This piece joins a wafer chuck to the air slide that lifts it, and brings vacuum to the chuck.

Datum: the slide's top face under the chuck's middle; x along the belts, z up.
- The slide's top spans x -11.5 to 16, y ±24.75, with M5 threads at x 0, y ±19. Screws come down through the chuck.
- The chuck's flat underside lies at z 13. Its vacuum port is at x 31, y 0, and it has a 4.5 mm hole, 3 mm deep, at x 13, y 19.
- The chuck must fit one way round only, and come off without touching the hose.
- The hose is 6 mm. Its M5 elbow holds it 10.5 mm below the port's face and may swivel.
- With the lift up, the conveyor belts' return runs pass over the hose, with their undersides at z -8.3.
- Vacuum: 40 kPa below ambient. 120 a year.

The hose decides the shape. With the port level with the slide's top, the hose would reach up to z -7.5 and rub the belts at -8.3. So the port sits in a lug that hangs 4 mm lower. The hose's top is then at -11.5, with 3.2 mm to spare whichever way the elbow points.

The body is a 13 mm block, 50 mm wide over the slide. It narrows to a 16 mm lug that carries the port out to x 31, clear of the slide.

At the top, an O-ring of 6 × 1.5 mm lies in a groove 1.15 mm deep round the port. The chuck's own screws squeeze it by 23%, so lifting the chuck off breaks the vacuum joint and leaves the hose alone. A 4 mm pin, pressed 9.5 mm deep at x 13, y 19, stops the chuck from seating the wrong way round.

It is milled from aluminium from two sides.

The part in CadQuery (millimetres):

```python
"""Chuck adapter."""

import cadquery as cq

PITCH = {1.6: 0.35, 2: 0.4, 2.5: 0.45, 3: 0.5, 4: 0.7, 5: 0.8, 6: 1}  # ISO metric coarse
CLEARANCE = {1.6: 1.8, 2: 2.4, 3: 3.4, 4: 4.5, 5: 5.5, 6: 6.6}
SLIP = 0.02
LEAD_IN = 0.4

DOWEL_D = 4
LIFT_W = 50
PORT_THREAD = 6
ADAPTER_T = 13
VACUUM_PORT = (31, 0)
ADAPTER_X, ADAPTER_STEP = (-12, 38), 20
LUG_W, LUG_DROP, LUG_NOOK = 16, 4, 5.5  # the port hangs so low that the lifted hose leaves it under the belts' return runs
LUG_X = ADAPTER_STEP + 3  # the lug starts 3 mm out from the step, so that the nooks leave it corners of 63° and not feather edges
ADAPTER_PLAN = [
    (ADAPTER_X[0], -LIFT_W / 2),
    (ADAPTER_STEP, -LIFT_W / 2),
    (ADAPTER_STEP, -LUG_W / 2),
    (ADAPTER_X[1], -LUG_W / 2),
    (ADAPTER_X[1], LUG_W / 2),
    (ADAPTER_STEP, LUG_W / 2),
    (ADAPTER_STEP, LIFT_W / 2),
    (ADAPTER_X[0], LIFT_W / 2),
]
ORING_BORE = 6
ORING_DEPTH = 1.15
ORING_GROOVE = (ORING_BORE, ORING_BORE + 4)  # the vacuum draws the ring against the inner wall
CHUCK_SCREWS = [(0, -19), (0, 19)]
CHUCK_PIN, CHUCK_PIN_IN = (13, 19), 9.5  # the chuck seats only with its port over the O-ring

top = cq.Workplane("XY", origin=(0, 0, ADAPTER_T))
underside = cq.Workplane("XY", origin=(0, 0, -LUG_DROP))

# The plan at full height, with its nooks and corners
part = (
    underside.polyline(ADAPTER_PLAN)
    .close()
    .extrude(ADAPTER_T + LUG_DROP)
    .edges("|Z and (not(>X or <Y or >Y))")
    .fillet(LUG_NOOK)
    .edges("|Z and (<Y or >Y)")
    .chamfer(1.5)
    .edges("|Z and >X")
    .chamfer(1)
)

# Only the lug hangs below the plate
part = part.cut(
    cq.Workplane("XY", origin=(ADAPTER_X[0], -LIFT_W / 2, -LUG_DROP)).box(
        LUG_X - ADAPTER_X[0], LIFT_W, LUG_DROP, centered=False
    )
)

# O-ring groove
part = part.cut(
    top.center(*VACUUM_PORT)
    .circle(ORING_GROOVE[1] / 2)
    .circle(ORING_GROOVE[0] / 2)
    .extrude(-ORING_DEPTH)
)

# Chuck screws, and a blind and reamed seat for the pressed-in dowel
part = (
    part.copyWorkplane(top)
    .pushPoints(CHUCK_SCREWS)
    .hole(CLEARANCE[5], ADAPTER_T)
    .copyWorkplane(top)
    .pushPoints([CHUCK_PIN])
    .cskHole(DOWEL_D - SLIP, DOWEL_D + 2 * LEAD_IN, 90, depth=CHUCK_PIN_IN)
    .copyWorkplane(top)
    .pushPoints([CHUCK_PIN])
    .hole(DOWEL_D - 0.2, CHUCK_PIN_IN + 1)
)

# Vacuum port, threaded from below
port = underside.center(*VACUUM_PORT)
part = part.cut(port.circle(5 / 2).extrude(PORT_THREAD)).cut(
    port.circle((5 - PITCH[5]) / 2).extrude(ADAPTER_T + LUG_DROP)
)

result = part
```
